- Keeps an ultrasonic sensor in the wall of a small indoor rover, with its two cans looking out.
- Datum: the middle between the can faces, x outward, y along the wall, z up from the tips of two mounting posts.
- Sensor board: 45 × 18 × 1.6, its front at x −12, from z −2 to 16. The cans are 16 across at y ±13, and already sit in holes in the wall, which fix them sideways and in height.
- Behind the board, chips reach x −15 between z 1 and 9, and a plug reaches x −16.8 between z 11 and 16, all within y ±18.
- Posts: 5 across, at x −14, y ±29, with pilot holes for 2.2 mm tapping screws.
- Fitted from above, after the sensor. The only load is a push on the cans by a finger.
- 6,000 a year.

Since the wall's holes already fix the cans in height and sideways, the holder only has to stop the board moving in and out. A moulded ABS bracket does that without any screw in the sensor.

It is a C, 10 mm high, that slides down over the board's ends. Each end has a slot that widens slightly upward with the draft. The board enters at the slot's foot, the narrowest place, and boards come up to 10% thicker, 1.76 mm; a 1.6 mm slot would be 0.16 mm too tight for those. So the shoulders behind the board stand at x −13.9, which makes the slot 1.9 mm at its foot. That leaves the thickest board 0.14 mm, and a 1.6 mm board can move in and out by 0.3 mm there. The front lips begin at y 21.4, which leaves 0.4 mm beside the cans. The shoulders behind begin at y 20, so a finger's push lands on the bare ends of the board.

Between them the back wall stands off at x −17.5, 2.5 mm clear of the chips. At 10 mm the holder ends below the plug, which stays free for its lead.

Two feet, 2 mm thick, lie on the posts and have 2.5 mm holes for the screws.

The part in CadQuery (millimetres):

```python
"""Sonar holder."""

import math
import cadquery as cq

CLEAR_S = 2.5
SIDES = (1, -1)

SONAR_FEET = [(-14, s * 29) for s in SIDES]


def profile(i=0.0):
    """The holder's outline, symmetric about the x axis, with its walls moved in by i."""
    half = [
        (-19.5 + i, 24.6 - i),
        (-10.2 - i, 24.6 - i),
        (-10.2 - i, 21.4 + i),
        (-12 + i, 21.4 + i),
        (-12 + i, 22.6 + i),
        (-13.9 - i, 22.6 + i),
        (-13.9 - i, 20 + i),
        (-17.5 - i, 20 + i),
    ]  # the slot is 1.9 at its foot, for boards up to 1.76
    return half + [(x, -y) for x, y in reversed(half)]


holder = (
    cq.Workplane("XY")
    .polyline(profile())
    .close()
    .workplane(offset=10)
    .polyline(profile(10 * math.tan(math.radians(0.6))))
    .close()
    .loft(ruled=True)
)

feet = (
    cq.Workplane("XY")
    .pushPoints([(-14.2, s * 28.25) for s in SIDES])
    .rect(7.6, 9.5)
    .extrude(2)
    .edges("|Z")
    .fillet(2)
)

holes = cq.Workplane("XY").pushPoints(SONAR_FEET).circle(CLEAR_S / 2).extrude(2)

result = holder.union(feet).cut(holes)
```
